- A motorized conveyor roller is delivered with its rail nut loose on its cable. The guard keeps hold of that nut and shields the cable next to it until the roller is fitted.
- Nut: 18 mm across flats, 6 mm long, M12 thread. The nut's axis and its front face are the datum.
- Cable: 4.8 mm across, through the middle of the nut. At least 30 mm of it behind the nut must be shielded; after that it may leave sideways.
- The cable already has its plug when the guard goes on, so the guard has to fit from the side.
- It carries only the nut's weight and the knocks of transport. The fitter takes it off by hand, without tools.
- Indoors, 0 to 40 °C.
- 50,000 a year.

A trough open along one side goes over nut and cable without being threaded past the plug. I mould it in polypropylene, which is cheap and flexes without cracking when the nut snaps in and out.

The nut lies in a pocket 18.2 mm across flats and 6.2 mm long. The channel before and behind it is only 17 mm wide, so a shoulder of about 0.5 mm on each side stops the nut sliding out lengthwise. Two barbs stand 17.5 mm apart over the nut's corners. Each gives way by 0.25 mm, and they are ramped on both sides, so the nut goes in and comes out by hand.

Behind the pocket, the channel shields 34 mm of cable. A 3 mm end wall ties its sides together, and the cable leaves through the open side.

The mould parts along the axis, and the side walls have 1° of draft. A window under each barb lets the mould form its underside without a slide. There is a flange at each end and a rib along each side.

The part in CadQuery (millimetres):

```python
"""Cable guard. Its front end is at z = 0; the nut's axis is z, and the nut's front face lies at z = NUT_Z, 2 mm further back."""

from math import cos, radians, tan
import cadquery as cq

NUT_AF = 18
NUT_L = 6
GUARD_L, GUARD_D, GUARD_WALL, GUARD_SIDE, GUARD_FLANGE, GUARD_END, GUARD_COLLAR, NUT_Z = 45, 21, 2, 8, 34, 30, 25, 2
GUARD_RIB_W, GUARD_RIB_H = 1.6, 1.8
POCKET_AF, POCKET_L, NUT_BARB, NUT_BARB_W, NUT_BARB_H = NUT_AF + 0.2, NUT_L + 0.2, 5.2, 2.6, 0.25  # the rail's nut is shipped in the guard


def section(*points):
    """Half section of a round piece, from (radius, z) corners."""
    return cq.Workplane("XZ").polyline(points).close()


def drafted(center, length, width, depth, taper):
    """Block along y with sharp corners, length in z and width in x at its start."""
    grow = -2 * abs(depth) * tan(radians(taper))
    return (
        cq.Workplane("ZX", origin=center)
        .rect(length, width)
        .workplane(offset=depth)
        .rect(length + grow, width + grow)
        .loft()
    )


def guard_room():
    """The guard's cable channel and nut pocket, open toward +y."""
    r, flat, length = GUARD_D / 2 - GUARD_WALL, NUT_AF / 2, GUARD_L - 3
    room = section((0, -1), (r, -1), (r, length - 0.4), (0, length)).revolve(180, (0, 0, 0), (0, -1, 0))
    pocket = (
        cq.Workplane("XY", origin=(0, 0, NUT_Z))
        .polygon(6, POCKET_AF / cos(radians(30)))
        .extrude(POCKET_L)
        .rotate((0, 0, 0), (0, 0, 1), 30)
    )
    room = (
        room.union(pocket)
        .union(drafted((0, 0, (length - 1) / 2), length + 1, 2 * r, GUARD_FLANGE, -1))
        .union(drafted((0, -POCKET_AF / 2 * tan(radians(30)), NUT_Z + POCKET_L / 2),
                       POCKET_L, POCKET_AF, GUARD_FLANGE, -1))
    )
    # two barbs, ramped both ways, snap over the nut
    barb = (
        cq.Workplane("XY", origin=(0, 0, NUT_Z + NUT_L / 2))
        .polyline([(flat, NUT_BARB), (flat + 0.4, NUT_BARB), (flat + 0.4, GUARD_SIDE),
                   (flat - NUT_BARB_H, NUT_BARB + 0.9), (flat - NUT_BARB_H, NUT_BARB + 0.5)])
        .close()
        .extrude(NUT_BARB_W / 2, both=True)
    )
    return room.cut(barb).cut(barb.mirror("YZ"))


def guard_windows():
    """Openings under the barbs, through which the mould forms them"""
    x, z = (NUT_AF + 4) / 2, NUT_Z + NUT_L / 2
    left, right = (drafted((side * x, NUT_BARB, z), NUT_BARB_W + 0.2, 5, -GUARD_FLANGE / 2, -1) for side in (-1, 1))
    return left.union(right)


r, collar, end = GUARD_D / 2, GUARD_COLLAR / 2, NUT_Z + POCKET_L + GUARD_WALL
guard = (
    section((0, 0), (GUARD_FLANGE / 2, 0.6), (GUARD_FLANGE / 2, 2.6), (collar, 2.8), (collar, end - 0.1), (r, end),
            (r, GUARD_L - 4), (GUARD_END / 2, GUARD_L - 3.8), (GUARD_END / 2, GUARD_L - 0.6), (0, GUARD_L))
    .revolve(360, (0, 0, 0), (0, 1, 0))
    .edges(cq.selectors.BoxSelector((-1, -1, GUARD_L - 0.7), (1, 1, GUARD_L - 0.5)))
    .fillet(1.5)
)
for half, top in ((r, GUARD_L - 2), (collar, end - 0.1)):
    guard = guard.union(drafted((0, 0, (top + 2) / 2), top - 2, 2 * half, GUARD_SIDE, 1))

# a rib along each side
ribs = (
    cq.Workplane("XY", origin=(0, 0, end - 1))
    .slot2D(GUARD_D + 2 * GUARD_RIB_H, GUARD_RIB_W)
    .extrude(GUARD_L - end - 2)
)
result = guard.union(ribs).cut(guard_room()).cut(guard_windows())
```
